A granite measuring table rests on three levelling bolts. This part sits between each bolt and the stone.

1. Below it is the head of an M20 hexagon bolt: 30 mm across flats, 34.6 mm across corners, 12.5 mm high, with its top face level.
2. Above it is the flat underside of the granite, with no holes to fix to.
3. It carries up to 25 kN straight down.
4. The bolt is turned under full load to level the table, and the part must not turn against the stone or wander off the head.
5. At most 14 mm may lie between the top of the bolt head and the granite.
6. Indoor workshop; 450 a year.

Turning a bolt head directly against granite would grind it, and 25 kN on a 30 mm hexagon is 32 MPa. I put a loose steel disc between them, 100 mm across and 12 mm thick. A recess in its underside, 36 mm across and 2 mm deep, takes the 34.6 mm corners with 0.7 mm to spare all round. The greased head turns in there while the much larger upper face stays still on the stone.

Ten millimetres of steel remain over the head, within the 14 mm allowed. Spreading at 45° through that thickness, the load reaches a circle of about 50 mm, or 13 MPa, and the rest of the disc adds steadiness.

Mild steel S235 is ample for compression at this level. The disc is laser-cut from plate, the recess is milled, and zinc plating keeps rust off the stone.

CAD program (build123d, mm):

```python
"""Pressure plate."""

from build123d import *

PRESSURE_PLATE, PRESSURE_RECESS = (100, 12), (36, 2)  # diameter and height
UP, DOWN = (Align.CENTER, Align.CENTER, Align.MIN), (Align.CENTER, Align.CENTER, Align.MAX)
CUT = Mode.SUBTRACT
FLIP = Rot(180, 0, 0)


def rod(d, zs, mode=Mode.ADD, x=0, y=0):
    with Locations((x, y, min(zs))):
        Cylinder(d / 2, abs(zs[1] - zs[0]), align=UP, mode=mode)


def drill(d, depth, spots):
    with Locations(*spots):
        Cylinder(d / 2, depth, align=DOWN, mode=CUT)


with BuildPart() as plate:
    rod(PRESSURE_PLATE[0], (0, PRESSURE_PLATE[1]))
    drill(*PRESSURE_RECESS, [FLIP])  # the height bolt's greased head turns in here

result = plate.part
```
